The sprung front bumper of a floor robot slides 3.5 mm on the chassis. Something under each side must keep it from lifting off and end its travel both ways. One part should serve left and right.

Sizes are from the centre of the bumper's arc, with angles from the middle of the part:
- The bumper's lower edge is at z 19.8, with an outer radius of 176. It has blind 1.7 mm holes, 6.1 deep, at radius 171.4, at -20°, 0° and 20°.
- The chassis floor lies between z 20 and 22.5 and ends near radius 169. At radius 162.2, at ±14°, it has slots 5.2 wide and 7.5 long, which run in the direction of travel, from 2 ahead of that point to 5.5 behind it.
- A collision leaves up to 90 N at a slot's end.
- Nothing may hang below z 17.

800,000 a year, two to a robot.

One flat arc can do both jobs if it reaches under the chassis. I mould it in ABS, 2.5 mm thick, from radius 160 to 176 over 60°. Some 9 mm of it lies under the chassis floor with 0.2 of air, so the bumper can't lift off.

Two pegs of 4 mm stand up into the slots: 7.5 - 4 = 3.5 mm of travel. They have 0.6 of room on each side, so one end of the bumper can yield alone. They end 0.2 below the floor's upper face.

A 90 N stop acts about 1.35 above the peg's root: 90 x 1.35 / 6.3 = 19 MPa, about half of what ABS bears.

Three 2.4 mm holes let screws pass up into the bumper. Plain holes would miss the limit of z 17: an ST2.2 pan head is 1.6 high and would hang from z 17.3 down to 15.7, 1.3 too low. So each hole has a 90° countersink, 4.2 wide at the lower face and 0.9 deep, for a countersunk ST2.2 x 8 screw that lies flush at z 17.3 and reaches 8 - 2.5 = 5.5 into the bumper's 6.1 deep hole. Everything is symmetrical about the middle, so a single mould serves both sides. The lower outer edge is rounded by 1.6.

CAD program (FreeCAD, mm):

```python
"""Bumper strip. Reaches under the chassis; its two pegs run in slots there and end the bumper's travel. The same on both sides."""

import math
import FreeCAD as App
import Part
from FreeCAD import Vector

WALL = 2.5
SIDES = (-1, 1)  # the two pegs, one to each side of the middle
SMALL_CLEAR, SMALL_SINK = 2.4, 4.2  # hole and mouth of its 90 degree countersink, for a countersunk ST2.2 screw
BUMPER_R = 176
BUMPER_LIP_R = 162.5
BUMPER_Z = 19.8
BUMPER_BOSS_R = 171.4
BUMPER_BOSS_PITCH = 20
BUMPER_PEG_R = 162.2
BUMPER_PEG_ANGLE = 14
KEEPER_SPAN = 60
FLOOR_TOP = 22.5


def polar(r, angle, z=0):
    return Vector(r * math.cos(math.radians(angle)), r * math.sin(math.radians(angle)), z)


low, sink = BUMPER_Z - WALL, (SMALL_SINK - SMALL_CLEAR) / 2

# section of the strip, its lower outer corner rounded
inner, fillet = BUMPER_LIP_R - 2.5, 1.6
a = Vector(inner, 0, low)
b = Vector(BUMPER_R - fillet, 0, low)
c = Vector(BUMPER_R, 0, low + fillet)
d = Vector(BUMPER_R, 0, BUMPER_Z)
e = Vector(inner, 0, BUMPER_Z)
middle = Vector(BUMPER_R - fillet + fillet * math.sqrt(0.5), 0, low + fillet - fillet * math.sqrt(0.5))
profile = Part.Wire([
    Part.LineSegment(a, b).toShape(),
    Part.Arc(b, middle, c).toShape(),
    Part.LineSegment(c, d).toShape(),
    Part.LineSegment(d, e).toShape(),
    Part.LineSegment(e, a).toShape(),
])
strip = Part.Face(profile).revolve(Vector(0, 0, 0), Vector(0, 0, 1), KEEPER_SPAN)
strip.rotate(Vector(0, 0, 0), Vector(0, 0, 1), -KEEPER_SPAN / 2)

pegs = [Part.makeCylinder(2, FLOOR_TOP - 0.2 - BUMPER_Z, polar(BUMPER_PEG_R, s * BUMPER_PEG_ANGLE, BUMPER_Z)) for s in SIDES]
strip = strip.multiFuse(pegs).removeSplitter()

hole = Part.makeCone(SMALL_SINK / 2, SMALL_CLEAR / 2, sink, Vector(0, 0, low))  # the screw's head lies flush
hole = hole.fuse(Part.makeCylinder(SMALL_CLEAR / 2, WALL - sink, Vector(0, 0, low + sink)))
for k in (-1, 0, 1):
    strip = strip.cut(hole.translated(polar(BUMPER_BOSS_R, k * BUMPER_BOSS_PITCH)))

result = strip
Part.show(result)
```
